- Body of a push-in fitting for 6 mm tube in a valve manifold. It holds the tube's seal and grip, and can be replaced.
- Datum: the manifold's front face, y = 0, positive inward.
- Plastic bore: 10.2 mm to y = 10.5, then 8.0 mm to y = 13.5. Fittings sit side by side every 10.5 mm.
- Retained by a 1 mm wire clip at y = 9, its legs 4.28 mm either side of the axis.
- O-rings: 6.5 x 1 mm to the bore, 5.5 x 1 mm to the tube.
- From the front it takes a toothed ring, 9.15 mm across and 0.15 mm thick, needing 0.2 mm end play; its teeth need 8.4 mm diameter for 2 mm behind it. A guide, 9.22 mm outside and 4.25 mm long, is pressed in flush after it.
- The release collar's front is at y = -3.4; the tube must enter 14 mm from there.
- Free section at least 7 mm²; test pressure 1.05 MPa.
- 200,000 a year.

At 10.5 mm pitch, 10 mm bodies leave 0.5 mm between them, so no spanner fits and I avoid a screwed body. I make it a plain turned cartridge held by the clip. Free-cutting brass suits 200,000 a year and gives smooth seal grooves.

Air pushes on the 8.0 mm bore with 50 mm² x 1.05 MPa = 53 N. The clip takes this in a groove 1.1 mm wide and 1.2 mm deep, which leaves 0.7 mm of wall around the tube.

Both O-ring grooves are 1.3 mm wide and leave 0.75 mm for the 1 mm cord, a 25% squeeze.

The tube stops at y = 10.7, so it enters 14.1 mm. The 4.6 mm bore beyond has 16.6 mm², well over the 7 mm² asked.

The mouth is 9.2 mm across, which leaves a 0.4 mm wall, and 4.6 mm deep. With the guide flush, that gives the toothed ring its 0.2 mm of play. An 8.4 mm recess, 2.2 mm long, lets the teeth swing.

The model, in FreeCAD:

```python
"""Outlet body, turned about z. Here z is the brief's y: 0 at the manifold's front face, positive inward."""

import FreeCAD as App
import Part
from FreeCAD import Vector


class OUTLET:
    tube = 6
    od = 10
    proud = 1
    sleeve = 7.8
    guide = 9.2
    bore = 4.6
    ring = 6.5
    cord = 1
    length = 13.3


GUIDE_L = 4.25
PLAY = 0.2
GRIP_T = 0.15
GRIP_END_PLAY = 0.2
TOOTH_ROOM = 2.2
CORD, RING_GROOVE, RING_DEPTH = 1, 1.3, 0.75  # the tube seal's cord; a groove's width and depth, in cords
CLIP_Y = 9
CLIP_SLOT = 1.1
CLIP_DEPTH = 1.2
TUBE_SEAL_Y, SHOULDER_Y, TUBE_STOP_Y, RING_Y = 6.9, 10.5, 10.7, 12


def turned(profile):
    points = [Vector(x, 0, z) for x, z in profile]
    face = Part.Face(Part.makePolygon(points + points[:1]))
    return face.revolve(Vector(0, 0, 0), Vector(0, 0, 1), 360)


def cartridge_tail(f):
    """Clip groove, shoulder and O-ring groove."""
    r, land = f.od / 2, f.ring / 2 + RING_DEPTH * f.cord - PLAY / 2
    groove = lambda top, root, y, width: [(top, y - width / 2), (root, y - width / 2), (root, y + width / 2), (top, y + width / 2)]
    return [*groove(r, r - CLIP_DEPTH, CLIP_Y, CLIP_SLOT), (r, SHOULDER_Y), (land, SHOULDER_Y),
            *groove(land, f.ring / 2, RING_Y, RING_GROOVE * f.cord), (land, f.length)]


def body_mouth(f):
    """The guide is pressed in flush, which leaves the gripper's rim free to roll on its seat; behind is the room that the teeth swing in."""
    seat, room = GUIDE_L + GRIP_T + GRIP_END_PLAY - f.proud, f.sleeve / 2 + 0.3
    return [(f.guide / 2 + 0.1, -f.proud), (f.guide / 2, 0.3 - f.proud), (f.guide / 2, seat), (room, seat),
            (room, seat + TOOTH_ROOM), ((f.tube + PLAY) / 2, seat + TOOTH_ROOM)]


def tube_seal_bore(f):
    return f.tube - 0.5


f = OUTLET

way, groove = (f.tube + PLAY) / 2, tube_seal_bore(f) / 2 + CORD
y0, y1 = TUBE_SEAL_Y - RING_GROOVE / 2, TUBE_SEAL_Y + RING_GROOVE / 2

result = turned([(f.od / 2, -f.proud), *cartridge_tail(f), (f.bore / 2, f.length), (f.bore / 2, TUBE_STOP_Y),
                 (way, TUBE_STOP_Y), (way, y1), (groove, y1), (groove, y0), (way, y0), *reversed(body_mouth(f))])
Part.show(result)
```
